A housing for a small spur train that drives a toy's wheel. A flat cover, 1.5 mm thick, closes it and holds the other ends of the shafts. We need 400,000 a year.

Depths run from the cover's inner face; distances run from the wheel's axle toward the motor.

| Shaft | Distance | Gears' depth |
|---|---|---|
| Axle, 2.3 mm, ends at 19 | 0 | 12.1 to 15.3 |
| Pin 1 | 9.25 | 8.9 to 15.5 |
| Pin 2 | 18.5 | 5.7 to 12.3 |
| Pin 3 | 27.75 | 2.5 to 9.1 |
| Motor pinion, 6.3 mm across | 37 | 1.1 to 5.6 |

The pins are 1.5 mm, fixed, and end at 16.6. The large gears are 14.2 mm across. The cover's 2.2 by 6.5 mm screws stand 21 mm along, 10.6 mm to each side.

The axle turns at 150 rpm. At stall, 0.1 N m on its gear's 6.75 mm pitch radius loads the teeth with 15 N.

The train is a row, so the case is a trough with round ends: 15 mm wide and 50 mm long inside, 16.5 mm deep, with 1.2 mm walls. That clears the large gears by 0.4 mm at the mouth, and by about 0.2 mm at the floor after draft.

ABS, moulded, puts all four bearings in one piece of steel, so their spacing repeats. Three posts rise from the floor by 0.8, 4 and 7.2 mm. Each holds a pin and ends 0.2 mm short of its gear, so it also sets the gear's place. They are 3.55 mm across at the top, less than the small gears' 4.05 mm root circle.

The axle carries the 15 N and turns in the case, so its bearing is 4 mm long, from a 1 mm post inside to a boss outside the floor. The bore is 2.5 mm and is greased.

Two 5 mm bosses on the flanks take the cover's screws. The floor's corners have a 0.7 mm radius.

The part in CadQuery (millimetres):

```python
"""Gear case. x = 0 is the cover's outer face: depths run toward -x from its inner face at x = -1.5, and distances along z from the wheel's axle."""

import math
import cadquery as cq

PLAY = 0.2
PIN_DRAFT = 0.55
CORNER_R = 0.7
SMALL_PILOT = 1.76
SMALL_BOSS = 4.6
MODULE = 0.5
PINION_T = 10
GEAR_T = 27
STAGES = 4
GEAR_PITCH = MODULE * (PINION_T + GEAR_T) / 2
MOTOR_Z = STAGES * GEAR_PITCH
GEAR_W = 2.5
AXLE_GEAR_W = 3.2
PINION_W = 4.1
GEAR_STEP = 3.2
FIRST_GEAR = -4
GEAR_PIN = 1.5
AXLE_D = 2.3
CASE_R = 7.5
CASE_WALL = 1.2
CASE_DEPTH = 18
PLATE_T = 1.5
CASE_SCREWS = [(-10.6, 21), (10.6, 21)]


def prism(start, end, grow=0.0):
    """The case's outline, grown all round, extruded toward -x from start to end; it narrows by PIN_DRAFT on the way."""
    width = 2 * (CASE_R + grow)
    length = MOTOR_Z - 2 + width
    outline = cq.Sketch().rect(length, width).vertices().fillet(0.98 * CASE_R + grow)
    return (
        cq.Workplane("ZY", origin=(start, 0, (MOTOR_Z - 2) / 2))
        .placeSketch(outline)
        .extrude(start - end, taper=PIN_DRAFT)
    )


def rod(at, start, end, d, draft):
    """A round pin along x, d across at start."""
    height = abs(end - start)
    d_end = d - 2 * height * math.tan(math.radians(draft))
    return cq.Workplane(
        obj=cq.Solid.makeCone(d / 2, d_end / 2, height, cq.Vector(start, *at), cq.Vector(end - start, 0, 0))
    )


def pilot(at, mouth, end, d):
    """A cored hole for a tapping screw, with its lead-in."""
    tip = d / 2 - (mouth - end) * math.tan(math.radians(PIN_DRAFT))
    return (
        cq.Workplane("XY")
        .polyline([(mouth + 0.2, 0), (mouth + 0.2, d / 2 + 0.4), (mouth - 0.4, d / 2), (end, tip), (end, 0)])
        .close()
        .revolve(360, (0, 0), (1, 0))
        .translate((0, *at))
    )


def gear_level(k):
    """The outer face of the gear on the k-th axle from the wheel."""
    return FIRST_GEAR - (STAGES - 1 - k) * GEAR_STEP


floor = -CASE_DEPTH
case = prism(-PLATE_T, floor - CASE_WALL, grow=CASE_WALL)
for at in CASE_SCREWS:
    case = case.union(rod(at, -PLATE_T, -10, SMALL_BOSS + 0.4, 1))
case = case.union(rod((0, 0), floor, floor - 3, 5, 1))
case = case.cut(prism(-PLATE_T, floor).faces("<X").edges().fillet(CORNER_R))

for k in (1, 2, 3):
    case = case.union(rod((0, k * GEAR_PITCH), gear_level(k) - GEAR_W - PINION_W - PLAY, floor, 3.55, -PIN_DRAFT))
case = case.union(rod((0, 0), gear_level(0) - AXLE_GEAR_W - PLAY, floor, 4.6, -1))

case = case.cut(cq.Workplane("ZY", origin=(-10, 0, 0)).circle((AXLE_D + PLAY) / 2).extrude(15))
for k in (1, 2, 3):
    case = case.cut(rod((0, k * GEAR_PITCH), floor - 0.2, -5, GEAR_PIN + 0.02, -PIN_DRAFT))
for at in CASE_SCREWS:
    case = case.cut(pilot(at, -PLATE_T, -8.5, SMALL_PILOT))

result = case
```
